Below each long blade row of a turbomolecular pump's rotor we need a fixed row that takes the swirl out of the gas. The rotor is one piece, so every fixed row is two identical halves pushed in from the sides. Please design that half. There are three such rows in a pump, which comes to 12,000 pieces a year.

Take the ring face that it lies on as zero. The rotor row below ends at -0.9 mm and the next begins at 4.6; stay at least 0.9 from both. The rotor's hub is 48 mm across, its blades reach 125, and gas passes mainly outside radius 30. The rotor turns clockwise seen from above, with each blade's leading edge high. Rings of 127 mm bore clamp the half from above and below, inside a skirt of 133 mm bore. It runs in clean high vacuum with little gas load.

At 12,000 a year a progressive die pays, so each half is one stamping in 0.6 mm 5052-H32 sheet. This alloy takes the bend, whose inside radius is also 0.6 mm.

There are 22 blades at 8 degree spacing. Each is cut free on three sides and bent up about its own spoke, with its high edge anticlockwise, against the rotor's lean. At 30 degrees the blades stand 3.4 mm high and leave 1.2 mm under the next row. At 45 degrees they would stand 4.5 mm high and leave about 0.1 mm.

The spokes are about 1.2 mm wide, to keep the passage open, and widen to 3.2 mm over their last 6.7 mm, where the rim carries them. An inner band, from radius 26 to 29.3, ties their free ends together and clears the hub by 2 mm.

The rim is 132.7 mm across. It enters the skirt with 0.15 mm to spare all round and gives the rings 2.85 mm to clamp.

The part in FreeCAD (millimetres):

```python
"""Upper stator half."""

from math import cos, radians, tan

import FreeCAD as App
import Part
from FreeCAD import Vector

TIP_R = 62.5
STATOR_T, STATOR_BLADES, SPOKE_W, SLIT, SPLIT = 0.6, 22, 1.2, 0.7, 0.05
GUSSET_L, GUSSET_W = 6, 2  # each spoke widens into the rim
UPPER_STATOR = (26, 30, 30)
SKIRT_R = 66.5
HALF_R = SKIRT_R - 0.15

ORIGIN, X, Z = Vector(0, 0, 0), Vector(1, 0, 0), Vector(0, 0, 1)


def band(r0, r1, z0, z1):
    """A rectangular (radius, height) outline in the XZ plane."""
    points = [(r0, z0), (r1, z0), (r1, z1), (r0, z1), (r0, z0)]
    return Part.Face(Part.makePolygon([Vector(r, 0, z) for r, z in points]))


def plate(points):
    """A flat sheet on the XY plane, cut to the given outline."""
    outline = Part.makePolygon([Vector(x, y, 0) for x, y in points + points[:1]])
    return Part.Face(outline).extrude(Vector(0, 0, STATOR_T))


STATOR_PITCH = 180 / (STATOR_BLADES + 0.5)
STATOR_SPOKES = [(i + 0.4) * STATOR_PITCH for i in range(STATOR_BLADES)]
K_FACTOR = 0.38


def stator_flap(root, more=0, start=0):
    """A blade in the flat, beside its spoke on the X axis; with more, the window round it."""
    tip = TIP_R * cos(radians(STATOR_PITCH)) - SLIT
    edge = [(x, x * tan(radians(STATOR_PITCH)) - spoke - SLIT + more)
            for x, spoke in ((tip + more, SPOKE_W + GUSSET_W), (tip - GUSSET_L, SPOKE_W), (root - more, SPOKE_W))]
    return [(root - more, start), (tip + more, start), *edge]


def bend_allowance(angle):
    return radians(angle) * (1 + K_FACTOR) * STATOR_T


def stator_outline(bore):
    ring = Part.makeCylinder(HALF_R, STATOR_T).cut(Part.makeCylinder(bore, STATOR_T))
    return ring.common(Part.makeBox(2 * SKIRT_R, SKIRT_R, STATOR_T, Vector(-SKIRT_R, SPLIT, 0)))


def make_stator_half(bore, root, angle):
    hinge, allowance = Vector(0, 0, 2 * STATOR_T), bend_allowance(angle)
    blade = plate(stator_flap(root, start=allowance)).translated(Vector(0, -allowance, 0))
    bend = band(root, stator_flap(root)[1][0], 0, STATOR_T).revolve(hinge, X, angle)
    bent = blade.rotated(hinge, X, angle).fuse(bend).removeSplitter()

    window = plate(stator_flap(root, SLIT))
    half = stator_outline(bore).cut([window.rotated(ORIGIN, Z, a) for a in STATOR_SPOKES])
    half = half.multiFuse([bent.rotated(ORIGIN, Z, a) for a in STATOR_SPOKES])
    return half.removeSplitter()


result = make_stator_half(*UPPER_STATOR)
Part.show(result)
```
